A dock sucks the dust out of a floor robot's bin. This part leads the air from the bin's well to the outlet in the rear wall.

Datum: centre of the robot, y forward, z from the floor.
- Inlet: the well's wall at x = -64.1, window y -51.5 to -23.5, z 24.5 to 52. A foam gasket there squeezes to 1.4.
- Outlet: 42 x 39, centre z 54, in the wall at radius 172, 35° left of the tail. Its flap hangs at radius 169.5, z 71.6, on 2 mm pins that reach 24 to each side. The wall goes on after the flap and keeps the pins from moving out; two pegs of the deck, ending at z 72.9, keep them down.
- The chassis, at z 22.5, may serve as a floor. It ramps up to z 37.5 at the outlet.
- In the way: a mop drive of 17.8 radius at (-66, -93), and another duct above z 54.2, out to 149 from the centre, measured toward the outlet. Left of x = -117.3 that duct comes down to z 34.2, over the post at (-120.5, -84), and runs on to the rear wall. Right of x = -86 it slopes down to z 42.8.
- Posts with 2.3 holes, tops at z 29: (-110, -46), (-120.5, -84), (-82.2, -119).

Grit must not settle. 400,000 a year.

The straight way is blocked by the mop drive, so the channel runs left from the well, turns rearward past the drive and ends square to the outlet. The first bend is rounded. The second is rounded only where it leaves the drive; its corners at the mouth, 3 short of the flap, are sharp.

I mould it in ABS with 2 mm walls and leave it open below, where the chassis is the floor. A closed, bent tube couldn't be moulded in one piece, while this hood comes off a single core.

To carry grit, the air has to stay fast. The passage is 28 wide at the inlet and 24 beside the drive, and its roof stays at z 52. That also passes under the other duct. Only from radius 151 does the roof climb, to 73.6 at the flap.

The inlet end stops 1.35 short of the well, which squeezes the gasket. Three lugs, 2.5 thick, sit on the posts. A screw head 2.4 high then ends at z 33.9, which is 0.3 under the lowest part of the other duct. Slots open at the top and toward the outside take the flap's pins, so the flap goes in from outside.

The part in build123d (millimetres):

```python
"""Emptying duct. Leads from the bin's side port to the outlet flap; the chassis is its floor, with a bead of sealant."""

import math
from build123d import *

WALL = 2.5
DRAFT, SHORT_DRAFT, SHORT_WALL = 0.6, 1, 30  # walls under 30 high take the larger draft
SIDES = (-1, 1)  # the two sides of the outlet's middle, with a pin of the flap on each
CLEAR = 3.2
BODY_R = 175
DECK_Z = 77
SKIRT_R = 174.4
OUTLET_ANGLE, OUTLET_W, OUTLET_H, OUTLET_Z = 235, 42, 39, 54
FLAP_R, FLAP_Z, FLAP_T = 169.5, 71.6, 2
FLOOR_TOP = 22.5
BOSS_TOP = 29
BIN_X = 61
WELL_GAP = 1.5
PORT_Y0 = -51.5
PORT_Y1 = -23.5
PORT_TOP = 52
SQUEEZED = 1.4
DUCT_SCREWS = [(-110, -46), (-120.5, -84), (-82.2, -119)]
DUCT_KNEE = (151, 163)


def polar(r, angle, about=(0, 0)):
    return (about[0] + r * math.cos(math.radians(angle)), about[1] + r * math.sin(math.radians(angle)))


def turn(point, angle, about=(0, 0)):
    return polar(math.dist(point, about), bearing(about, point) + angle, about)


def bearing(a, b):
    return math.degrees(math.atan2(b[1] - a[1], b[0] - a[0]))


def rect(x0, x1, y0, y1, r=0):
    with BuildSketch() as s, Locations(((x0 + x1) / 2, (y0 + y1) / 2)):
        RectangleRounded(abs(x1 - x0), abs(y1 - y0), r) if r else Rectangle(abs(x1 - x0), abs(y1 - y0))
    return s.sketch


def disc(d, *places):
    with BuildSketch() as s, Locations(*(places or [(0, 0)])):
        Circle(d / 2)
    return s.sketch


def outline(corners, r=0, grow=0):
    """A polygon; r rounds every corner, and a corner (x, y, r) has a radius of its own."""
    with BuildSketch() as s:
        Polygon(*[c[:2] for c in corners], align=None)
        if grow:
            offset(amount=grow, kind=Kind.INTERSECTION)
        for c in corners:
            if radius := c[2] if len(c) > 2 else r:
                fillet(s.vertices().sort_by_distance(c[:2])[0], radius)
    return s.sketch


def wrap(circles, grow=0):
    """The outline of a band stretched round circles (x, y, r)."""
    circles = [(x, y, r + grow) for x, y, r in circles]
    here, angle, arcs = max(circles, key=lambda c: c[0] + c[2]), 0, []
    while angle < 360:
        ahead = [((bearing(here, c) - math.degrees(math.acos((here[2] - c[2]) / span)) - angle) % 360, -span, c) for c in circles if (span := math.dist(here[:2], c[:2])) > abs(here[2] - c[2])]
        step, _, following = min((round(a, 9) % 360, far, c) for a, far, c in ahead)
        arcs.append([here, angle, angle + step])
        here, angle = following, angle + step
    if arcs[-1][0] == arcs[0][0]:
        arcs[0][1] = arcs.pop()[1] - 360
    with BuildSketch() as s:
        with BuildLine():
            for (c, a0, a1), (following, _, _) in zip(arcs, arcs[1:] + arcs[:1]):
                if a1 - a0 > 1e-6:
                    ThreePointArc(*[polar(c[2], a, c) for a in (a0, (a0 + a1) / 2, a1)])
                Line(polar(c[2], a1, c), polar(following[2], a1, following))
        make_face()
    return s.sketch


def placed(sketch, at=(0, 0), angle=0):
    return sketch.moved(Location((*at, 0), (0, 0, angle)))


def usual_draft(height):
    return SHORT_DRAFT if abs(height) < SHORT_WALL else DRAFT


def prisms(sketch, z0, z1, draft=None, on=Plane.XY):
    """The sketch at z0, drawn toward z1 and narrowing by the draft."""
    solids, draft = [], usual_draft(z1 - z0) if draft is None else draft
    for face in sketch.faces():
        solid = Solid.extrude(face, (0, 0, z1 - z0))
        if draft:
            walls = [f for f in solid.faces() if abs(f.normal_at().Z) < 0.01]
            solid = solid.draft(walls, Plane.XY if z1 > z0 else -Plane.XY, draft)
        solids.append(solid.moved(on.offset(z0).location))
    return solids


def pad(sketch, z0, z1, draft=None, on=Plane.XY, mode=Mode.ADD):
    add(prisms(sketch, z0, z1, draft, on), mode=mode)


def plate(sketch, z0, z1, on=Plane.XY):
    pad(sketch, z0, z1, 0, on)


def pierce(sketch, z0, z1, on=Plane.XY):
    pad(sketch, z0, z1, 0, on, Mode.SUBTRACT)


def facing(angle, about=(0, 0)):
    """An upright plane through about, whose z points outward at that angle and whose y points up."""
    return Plane((*about, 0), x_dir=(*polar(1, angle + 90), 0), z_dir=(*polar(1, angle), 0))


WELL_WALL = WELL_GAP + 1.6  # from the bin to the outside of its well, where the two halves meet
DUCT_GAP = WELL_WALL + SQUEEZED - 0.05
DUCT_ROOF = OUTLET_Z + OUTLET_H / 2 + 0.1
ALONG_OUTLET = facing(OUTLET_ANGLE - 90)


def duct_plan(grow, start, end):
    half, x0, x1 = OUTLET_W / 2 + 0.7 + grow, -113 - grow, -89 + grow
    mouth = lambda r, s: turn((r, s * half), OUTLET_ANGLE)
    return outline([(start, PORT_Y1 + grow), (-76 - 0.4 * grow, PORT_Y1 + grow, 12 + grow), (x0, -58 + 0.4 * grow, 14 + grow), mouth(166.4 - 0.3 * grow, -1), mouth(end, -1), mouth(end, 1), mouth(166.4 - 0.6 * grow, 1),
                    (x1, -126 + 0.2 * grow, 12 - grow), (x1, -69 - 0.4 * grow, 10 - grow), (-70 + 0.4 * grow, PORT_Y0 - grow, 6 - grow), (start, PORT_Y0 - grow)])


def duct_side(grow):
    """The roof stays as low as the bin's port, which keeps the air fast, until it climbs to the flap."""
    r0, r1 = [r - 0.6 * grow for r in DUCT_KNEE]
    return prisms(outline([(0, 0), (0, PORT_TOP + grow), (r0, PORT_TOP + grow, 6 - grow), (r1, DUCT_ROOF + grow, 3 + grow), (190, DUCT_ROOF + grow), (190, 0)]), -100, 100, 0, ALONG_OUTLET)[0]


def duct_room():
    return prisms(duct_plan(0, -BIN_X, BODY_R + 3), FLOOR_TOP, DECK_Z)[0] & duct_side(0)


split = BOSS_TOP + 1
with BuildPart() as duct:
    plan = duct_plan(2, -BIN_X - DUCT_GAP, BODY_R) & disc(2 * (SKIRT_R - WALL - 0.1))
    add(prisms(plan, split, DECK_Z)[0] & duct_side(2))
    pad(plan, split, FLOOR_TOP)
    for at, toward in zip(DUCT_SCREWS, (-45, 0, 180)):
        plate(wrap([(*at, 3.9), (*polar(8, toward, at), 4.5)]) - disc(CLEAR, at), BOSS_TOP, BOSS_TOP + WALL)
    add(duct_room(), mode=Mode.SUBTRACT)
    for s in SIDES:  # seats of the flap's pins
        pierce(placed(rect(FLAP_R - FLAP_T / 2 - 0.15, BODY_R, s * (OUTLET_W / 2 - 0.5), s * (OUTLET_W / 2 + 5)), angle=OUTLET_ANGLE), FLAP_Z - FLAP_T / 2 - 0.05, DECK_Z)

result = duct.part
```
